Design the fixed axle on which a belt roller turns in a tracked robot. Stations count from the middle of the robot's centre plate.

- Inner end: a 10 mm wide slot in the plate, open from 0 to 10 mm. A second, identical axle comes in from the far side and must not touch this one.
- Outer end: a blind 10 mm hole from 152 to 157 mm, in a bracket that slides along with the axle.
- The roller fills the space between, and presses with up to 500 N spread along it.
- To tension the belt, an M4 screw pulls the inner end along its slot. The screw's line crosses the axle's centre at 5 mm.
- Wet, dirty surroundings; low weight is wanted.
- Forty are needed each year.

This is a beam on two short supports about 150 mm apart. With 500 N spread over the 142 mm between the faces, the bending moment is 500 × (149.5 / 4 − 142 / 8) = 9.8 N m. On a 9.92 mm bar that is 102 MPa. 7075-T6 carries it easily at a third of steel's weight. It bends by some 0.67 mm, which a rubber belt doesn't mind.

The diameter is 0.08 mm under the slot and the hole, so the axle slides when it is jacked. It runs from 0.3 to 156.8 mm: 0.6 mm then separates it from its twin, and 0.2 mm remains at the bottom of the blind hole.

The M4 thread goes straight across at 5 mm, inside the plate, where the bending moment is small. Both ends are chamfered 0.5 mm to find their seats. The bar is faced in a collet, tapped in a jig, and ground between wheels for a smooth running surface. Bare 7075 pits in wet dirt, so the axle is anodised last; 9.92 mm is its diameter with the layer on.

The model, in FreeCAD:

```python
"""Roller axle."""

import FreeCAD as App
import Part
from FreeCAD import Vector

LEAD = 0.5
ROLLER_AXLE_D = 10
ROLLER_AXLE_PLAY = 0.08
JACK_Z = 5
PANEL_END = 160
EAR_T = 8


def make_roller_axle():
    r, end = (ROLLER_AXLE_D - ROLLER_AXLE_PLAY) / 2, PANEL_END - EAR_T + 4.8
    axle = Part.makeCylinder(r, end - 0.3, Vector(0, 0, 0.3))
    axle = axle.makeChamfer(LEAD, [e for e in axle.Edges if isinstance(e.Curve, Part.Circle)])
    hole = Part.makeCylinder(4 / 2, 2 * ROLLER_AXLE_D, Vector(ROLLER_AXLE_D, 0, JACK_Z), Vector(-1, 0, 0))
    return axle.cut(hole)  # for the jack screw


result = make_roller_axle()
Part.show(result)
```
